A coreless motor drives this wheel, the first in a micro servo's gear train, through a six-tooth brass pinion (module 0.3, 20° pressure angle, shift +0.65) at 5.25 mm centres. The motor gives 8.5 mN·m at stall and runs at up to 44,500 rpm, and the wheel must turn at 6/29 of that speed. Measured forward from the gearbox floor, its seat runs from 0.2 to 0.8 mm on an eight-tooth steel pinion, module 0.3 and 25°, with 1.95 mm root diameter and teeth turned down to 2.57 mm; the next wheel overlaps it from 1.1 mm, and the room's radius is 5.0 mm. Yearly need: 1,500.

The tooth load is only 8.5 mN·m / 0.9 mm = 9.4 N, so hardened steel would be wasted here. Brass C360 turns and hobs freely and needs no heat treatment, which also keeps the teeth as true as they were cut. That matters at 9,200 rpm.

The wheel has 29 teeth, shifted in by 0.65 to match the pinion, and is 8.91 mm across. Its 0.6 mm face fills the seat and leaves 0.3 mm to the next wheel. On the 0.3 mm module the nominal load is 9.4 / (0.6 × 0.3) = 52 MPa, but the bending stress is far higher. With square root corners, a tooth would be only 0.39 mm thick at its root and take the load on a lever of 0.58 mm: 6 × 9.4 × 0.58 / (0.6 × 0.39²) = 358 MPa, above the 310 MPa or so at which half-hard C360 yields. The gaps therefore have 0.2 mm root fillets, which still clear the pinion's tips. A tooth is then 0.42 mm thick at its weakest section, with a lever of 0.45 mm: 6 × 9.4 × 0.45 / (0.6 × 0.42²) = 240 MPa, which brass bears at stall with a margin of 1.3. The teeth are cut with a standard 20° hob, which leaves their roots a little fuller still.

The bore is broached to the shape of the steel pinion's teeth, 2.55 mm across their tips. The teeth carry the torque, and a 0.02 mm press centres the wheel and holds it. A small countersink on the front face clears the corner at the pinion's shoulder.

The model, in FreeCAD:

```python
"""Lower wheel. Z points forward from its rear face, which lies 0.2 mm in front of the gearbox floor."""

import math
import FreeCAD as App
import Part
from FreeCAD import Vector

CHAMFER = 0.15
MODULE, TOOTH_THINNING = 0.3, 0.01
ROOT_FILLET = 0.2  # with square root corners, the brass teeth would yield at stall
FIRST = dict(pinion=6, wheel=29, angle=20, shift=0.65, relief=0.15, face=0.6)
SECOND = dict(pinion=8, wheel=31, angle=25, shift=0.5, relief=0.1, face=0.7)
STUB_DEPTH, STUB_CLEAR = 0.3, 0.05  # the wheels are keyed on their pinions' teeth, turned down to this height
Z = Vector(0, 0, 1)


def pair(stage):
    """The pinion and the wheel of a stage."""
    sides = ((stage["pinion"], stage["shift"], stage["relief"]), (stage["wheel"], -stage["shift"], 0))
    return [
        dict(
            teeth=z,
            angle=stage["angle"],
            shift=x,
            tip_d=MODULE * (z + 2 + 2 * x) - relief,
            root_d=MODULE * (z - 2.5 + 2 * x),
        )
        for z, x, relief in sides
    ]


LOWER_WHEEL = pair(FIRST)[1]
LOWER_PINION = pair(SECOND)[0]


def polar(r, degrees):
    return Vector(r * math.cos(math.radians(degrees)), r * math.sin(math.radians(degrees)), 0)


def tooth_gaps(gear, height, root_fillet=0):
    """The gaps of an involute gear that has a tooth on +X, as a list of solids."""
    teeth, alpha = gear["teeth"], math.radians(gear["angle"])
    pitch_r = MODULE * teeth / 2
    base_r, root_r, top_r = pitch_r * math.cos(alpha), gear["root_d"] / 2, gear["tip_d"] / 2 + 0.01
    thickness = MODULE * (math.pi / 2 + 2 * gear["shift"] * math.tan(alpha)) - TOOTH_THINNING

    def half_gap(r):
        roll = math.acos(min(base_r / r, 1))
        return math.degrees(math.pi / teeth - thickness / (2 * pitch_r) - math.tan(alpha) + alpha + math.tan(roll) - roll)

    radii = [base_r + (top_r - base_r) * (k / 4) ** 1.5 for k in range(5)]
    corner = half_gap(root_r)
    # the root fillet's centre lies this far round from the flank
    centre_r = root_r + root_fillet
    turn = math.asin(root_fillet / centre_r)
    foot_r = centre_r * math.cos(turn)
    turn = math.degrees(turn)

    edges = [Part.Arc(*[polar(root_r, k * (corner - turn)) for k in (-1, 0, 1)]).toShape()]
    for side in (1, -1):
        half = []  # from the root to the point of the gap
        foot = polar(foot_r, side * corner)
        if root_fillet:
            centre = polar(centre_r, side * (corner - turn))
            middle = centre + polar(root_fillet, side * (corner - turn / 2 + 135))
            half.append(Part.Arc(polar(root_r, side * (corner - turn)), middle, foot).toShape())
        points = [polar(r, side * half_gap(r)) for r in radii]
        flank = Part.BSplineCurve()
        flank.interpolate(points)
        half.append(Part.LineSegment(foot, points[0]).toShape())
        half.append(flank.toShape())
        half.append(Part.LineSegment(points[-1], Vector(top_r + MODULE, 0, 0)).toShape())
        edges += half[::side]  # up one side and down the other

    gap = Part.Face(Part.Wire(edges)).extrude(Z * height)
    return [gap.rotated(Vector(), Z, (k + 0.5) * 360 / teeth) for k in range(teeth)]


def blank(r, height, teeth):
    """A cylinder with its seam in a tooth gap."""
    return Part.makeCylinder(r, height).rotated(Vector(), Z, 180 / teeth)


def stub_d(pinion):
    return pinion["root_d"] + 2 * STUB_DEPTH


def keyed_bore(pinion, height):
    """The hole of a wheel, in the shape of its pinion's turned-down teeth; it centres on their tips."""
    stub = blank(stub_d(pinion) / 2, height, pinion["teeth"]).cut(tooth_gaps(pinion, height))
    return stub.fuse(Part.makeCylinder(pinion["root_d"] / 2 + STUB_CLEAR, height)).removeSplitter()


gear = LOWER_WHEEL
face = FIRST["face"]
pinion = LOWER_PINION

sink = stub_d(pinion) / 2 + CHAMFER
wheel = blank(gear["tip_d"] / 2, face, gear["teeth"])
wheel = wheel.cut(Part.makeCone(0, sink, sink, Vector(0, 0, face - sink)))
wheel = wheel.cut(keyed_bore(pinion, face))
wheel = wheel.cut(tooth_gaps(gear, face, ROOT_FILLET))

result = wheel.removeSplitter()
Part.show(result)
```
